- Job: one of two facing shells that join a crossbar to a rear landing leg of a spraying drone.
- Datum: the point where the two tube axes cross. The shells face each other across the plane that holds both axes.
- Leg: tube of 25.4 mm, running through. Its upper part makes 82° with the crossbar. It has a 5.5 mm cross hole 18 mm above the datum, square to the plane.
- Crossbar: tube of 19.05 mm that ends 17 mm from the datum, with a 4.5 mm cross hole at 36 mm, also square to the plane.
- Load: up to 200 N along the crossbar when a hard landing spreads the legs, and the jolts of about 1 kg of radars and bracket on the bar.
- Exposed to mud, spray chemicals and sun.
- 40,000 a year.

The shell has to grip two tubes of different size at an odd angle and stop both from sliding. Split in the plane of the axes, each half is two crossing half-round troughs. These leave a plain two-part mould with no slides, which suits injection moulding in PA6-GF30.

The split face stands 0.4 mm back from the plane. The two shells never meet, so the screws squeeze the tubes and not each other.

An M4 screw goes through each tube's cross hole, so the joint doesn't depend on friction. At 200 N the crossbar's screw presses the two 3.5 mm walls with about 7 MPa, which is little for this nylon. A drafted boss round each 4.5 mm hole, about 10 mm across at its top, gives the screw head or nut a flat seat.

The shell runs 56 mm along the leg and 48 mm along the bar, which leaves about 31 mm of bar inside. Outer ends are bevelled.

The part in CadQuery (millimetres):

```python
"""Tee shell. One shell of the split tee that clamps the crossbar to a leg; the crossbar enters along -x."""

import math
import cadquery as cq

CORE_DRAFT = 2.0
CLEAR = {3: 3.4, 4: 4.5, 5: 5.5, 6: 6.6, 8: 8.2}
BEAM_AT = (163.5, -87, 526)
BEAM_SLOPE = 9
BEAM_H = 50.8
SOCKET_ALONG = 177
LEG_D = 25.4
LEG_SPLAY = 8
REAR_KNEE = (-385, 135)
BAR_D = 19.05
TEE_L = 56
TEE_BRANCH = 48
TEE_WALL = 3.5
TEE_BOLTS = (18, 36)
TEE_GAP = 0.4


def tee_angle():
    """The rear leg's lean toward the other leg, from its socket and knee in the hoop's plane."""
    slope, splay = math.radians(BEAM_SLOPE), math.radians(LEG_SPLAY)
    dy = REAR_KNEE[0] - BEAM_AT[1] + BEAM_H / 2 * math.sin(slope)
    dz = REAR_KNEE[1] - BEAM_AT[2] + BEAM_H / 2 * math.cos(slope)
    along = dy * math.cos(slope) - dz * math.sin(slope) + SOCKET_ALONG
    down = -(dy * math.sin(slope) + dz * math.cos(slope)) / math.cos(splay)
    return math.degrees(math.asin(down * math.sin(splay) / math.hypot(along, down)))


TEE_ANGLE = tee_angle()
way = -1

r, b = LEG_D / 2 + TEE_WALL, BAR_D / 2 + TEE_WALL
level = cq.Plane.XY()
leg = level.rotated((0, 0, -TEE_ANGLE))

half = (
    cq.Workplane(leg)
    .polyline([(0, -TEE_L / 2), (r - 2, -TEE_L / 2), (r, 1 - TEE_L / 2), (r, TEE_L / 2 - 1), (r - 2, TEE_L / 2), (0, TEE_L / 2)])
    .close()
    .revolve(360, (0, 0, 0), (0, 1, 0))
)
branch = (
    cq.Workplane("XY")
    .polyline([(0, 0), (0, b), (TEE_BRANCH - 1, b), (TEE_BRANCH, b - 2), (TEE_BRANCH, 0)])
    .close()
    .revolve(360, (0, 0, 0), (1, 0, 0))
)
half = half.union(branch)

for plane, spot, high in ((leg, (0, TEE_BOLTS[0]), r + 0.3), (level, (TEE_BOLTS[1], 0), b + 0.5)):
    half = half.union(cq.Workplane(plane).center(*spot).circle(11 / 2).extrude(way * high, taper=CORE_DRAFT))
    half = half.cut(cq.Workplane(plane).center(*spot).circle(CLEAR[4] / 2).extrude(way * high))

half = half.cut(cq.Workplane(leg.rotated((90, 0, 0))).circle(LEG_D / 2).extrude(TEE_L, both=True))
half = half.cut(cq.Workplane("YZ").circle(BAR_D / 2).extrude(TEE_BRANCH))

keep = cq.Workplane("XY", origin=(0, 0, way * TEE_GAP)).rect(4 * TEE_L, 4 * TEE_L).extrude(way * TEE_L)
result = half.intersect(keep)
```
